- The tyre of a skateboard wheel: it must grip wet paving, roll over cracks and soften the ride.
- Datum: the middle of the hub, on the axle; "out" is away from the board.
- It is fixed for good round a stiff hub, 27 mm across and 24 mm long, with a rib in the middle: 42 mm across, 2.5 mm thick, pierced by eight 3.5 mm holes.
- Outward: a 12.7 mm hexagon nut and the axle end reach 23.2 mm out; a socket must fit over the nut. The board's width limit is 39 mm out.
- Inward: the truck's arm starts at 12.8 mm, 16 mm across and growing to 25 mm.
- The deck leaves 41 mm of radius at full lean; keep 5 mm free.
- Load: 500 N, and 1500 N in a landing.
- 40,000 a year.

Grip and comfort ask for a soft tyre, and the 1500 N landing for a tough one: cast polyurethane rubber, 78A. It is poured and cured round the hub, so it flows through the rib's holes and locks there.

At 70 mm across it keeps 6 mm from the deck and leaves 14 mm of rubber over the rib to take up cracks. The tread is 52 mm wide, from 23 mm outside the datum to 29 mm inside. Its middle therefore lies 3 mm nearer the truck, which shortens the lever on the axle.

Both sides are dished, from 56 mm across at the face down to the hub's ends. Outside, that lets a socket reach the nut; inside, it clears the truck's arm. The dishes open outward, so the mould halves draw straight off along the axis. Edges are rounded to 2.5 mm, so that they do not chip or catch on cracks.

The part in FreeCAD (millimetres):

```python
"""Wheel. Cast polyurethane 78A, dished on both sides."""

import math

import FreeCAD as App
import Part
from FreeCAD import Vector

mould_draft = 1
bearing_d = 22
bearing_width = 7
spacer_length = 10
wheel_d, wheel_width, wheel_edge = 70, 52, 2.5
wheel_face, dish_d = 23, 56
core_d, core_bore, bearing_grip, core_chamfer = 27, 19.5, 0.1, 0.4
rib_d, rib_thick, key_d, key_circle, key_count = 42, 2.5, 3.5, 35, 8
core_length = spacer_length + 2 * bearing_width


def make_wheel_core():
    """Two seats for 608 bearings, moulded to size, with a shoulder as long as the spacer; a pierced rib keys the urethane."""
    top = core_length / 2
    draft = top * math.tan(math.radians(mould_draft))
    seat_r = (bearing_d - bearing_grip) / 2

    bore = Part.makeCone(core_bore / 2, core_bore / 2 + draft, top)
    seat = Part.makeCylinder(seat_r, bearing_width, Vector(0, 0, top - bearing_width))
    chamfer = Part.makeCone(seat_r, seat_r + core_chamfer, core_chamfer, Vector(0, 0, top - core_chamfer))

    rib = Part.makeCylinder(rib_d / 2, rib_thick / 2)
    rib = rib.cut(Part.makeCylinder(bearing_d / 2, rib_thick / 2))
    for i in range(key_count):
        angle = 2 * math.pi * i / key_count
        center = Vector(key_circle / 2 * math.cos(angle), key_circle / 2 * math.sin(angle), 0)
        rib = rib.cut(Part.makeCylinder(key_d / 2, rib_thick / 2, center))

    half = Part.makeCone(core_d / 2, core_d / 2 - draft, top)
    half = half.cut(bore).cut(seat).cut(chamfer).fuse(rib).removeSplitter()
    edges = [
        edge for edge in half.Edges
        if isinstance(edge.Curve, Part.Circle) and abs(edge.Curve.Radius - core_d / 2) < 0.1
    ]
    half = half.makeFillet(rib_thick / 3, edges)
    return half.fuse(half.mirror(Vector(0, 0, 0), Vector(0, 0, 1)))


cored = True

back, hub = wheel_face - wheel_width, core_length / 2
profile = Part.makePolygon([
    Vector(x, 0, z) for x, z in [
        (0, -hub), (core_d / 2, -hub), (dish_d / 2, back), (wheel_d / 2, back),
        (wheel_d / 2, wheel_face), (dish_d / 2, wheel_face), (core_d / 2, hub), (0, hub),
        (0, -hub),
    ]
])
wheel = Part.Face(profile).revolve(Vector(0, 0, 0), Vector(0, 0, 1), 360)
wheel = wheel.makeFillet(wheel_edge, [
    edge for edge in wheel.Edges
    if isinstance(edge.Curve, Part.Circle) and edge.Curve.Radius > rib_d / 2
])
if cored:
    wheel = wheel.cut(Part.makeCylinder((bearing_d + 2) / 2, wheel_width, Vector(0, 0, back)))
    wheel = wheel.cut(make_wheel_core())

result = wheel
Part.show(result)
```
